Requirements for a short shaft that takes torque from a mitre gear to a cord pulley inside a prosthetic hand. Datum: the point where the gears' axes cross; distances run outward along the shaft.
- Mitre gear: 4 mm bore, back face at 11.5, M3 set screw at 9.3. The teeth mesh at 5.3.
- Two ball bearings, 5 mm bore, 4 mm wide, inner rings 7.6 mm outside, with a 1 mm spacer between. The first starts at 12.4.
- Pulley: 5 mm bore, from 21.4 to 28.4, M2 set screw at 26.4.
- A thin M5 nut, 2.5 mm high, closes the stack.
- Nothing within 4 mm of the datum, nor beyond 34 mm.
- Torque 0.6 N m at most, in both directions, which puts 112 N on the teeth.
- Dry, indoors; 20 a year.

The torque reverses, and the gear hangs outside the bearings, so the inner end needs most care. I turn the shaft from 303 stainless, which cuts cleanly and needs no plating on the bearing seats.

The gear's end is 3.97 mm in diameter. At its flat, 112 N on a 6 mm arm bends it and 0.6 N m twists it: about 160 MPa together, against a proof stress near 240 MPa.

A collar 6.6 mm across and 0.9 mm thick sets the gear on one side and the first bearing on the other. It is smaller than the inner ring, so it touches nothing that stands still. From there the shaft is 5 mm, and its last 3.6 mm are threaded M5. The nut pulls pulley, rings and spacer against the collar.

Two flats, 0.5 mm deep and 4 mm long, take the set screws. Torque does not then rest on friction alone, and burrs stay below the bores.

CAD program (CadQuery, mm):

```python
"""Cross shaft."""

import cadquery as cq

SHAFT_D, FLAT = 4, 0.5
GEAR_BACK = 11.5
HUB_SCREW = 2.2
CROSS_BEARING = (5, 13, 4, 7.6)
COLLAR_D = 6.6
COLLAR_T = 0.9
BEARING_GAP = 1
BEARING_Y = GEAR_BACK + COLLAR_T + CROSS_BEARING[2] + BEARING_GAP / 2
PULLEY_Y = BEARING_Y + BEARING_GAP / 2 + CROSS_BEARING[2]
PULLEY_SCREW = 5
CROSS_SHAFT_Y = (4.6, 31.5)


def turn(profile):
    """Revolves (diameter, z) corners about Z."""
    return (
        cq.Workplane("XZ")
        .polyline([(d / 2, z) for d, z in profile])
        .close()
        .revolve(360, (0, 0), (0, 1))
    )


CROSS_SHAFT_PROFILE = [
    (SHAFT_D - 0.63, CROSS_SHAFT_Y[0]),
    (SHAFT_D - 0.03, CROSS_SHAFT_Y[0] + 0.3),
    (SHAFT_D - 0.03, GEAR_BACK),
    (COLLAR_D, GEAR_BACK),
    (COLLAR_D, GEAR_BACK + COLLAR_T),
    (CROSS_BEARING[0], GEAR_BACK + COLLAR_T),
    (CROSS_BEARING[0], CROSS_SHAFT_Y[1] - 0.5),
    (CROSS_BEARING[0] - 1, CROSS_SHAFT_Y[1]),
]
CROSS_SHAFT_FLATS = [
    (SHAFT_D / 2 - FLAT, GEAR_BACK - HUB_SCREW),
    (CROSS_BEARING[0] / 2 - FLAT, PULLEY_Y + PULLEY_SCREW - 0.5),
]
FLAT_L = 4


shaft = turn(CROSS_SHAFT_PROFILE + [(0, CROSS_SHAFT_Y[1]), (0, CROSS_SHAFT_Y[0])])
for x, z in CROSS_SHAFT_FLATS:
    shaft = shaft.cut(
        cq.Workplane("XY", origin=(x, 0, z))
        .box(SHAFT_D - x, 2 * SHAFT_D, FLAT_L, centered=(False, True, True))
    )

result = shaft
```
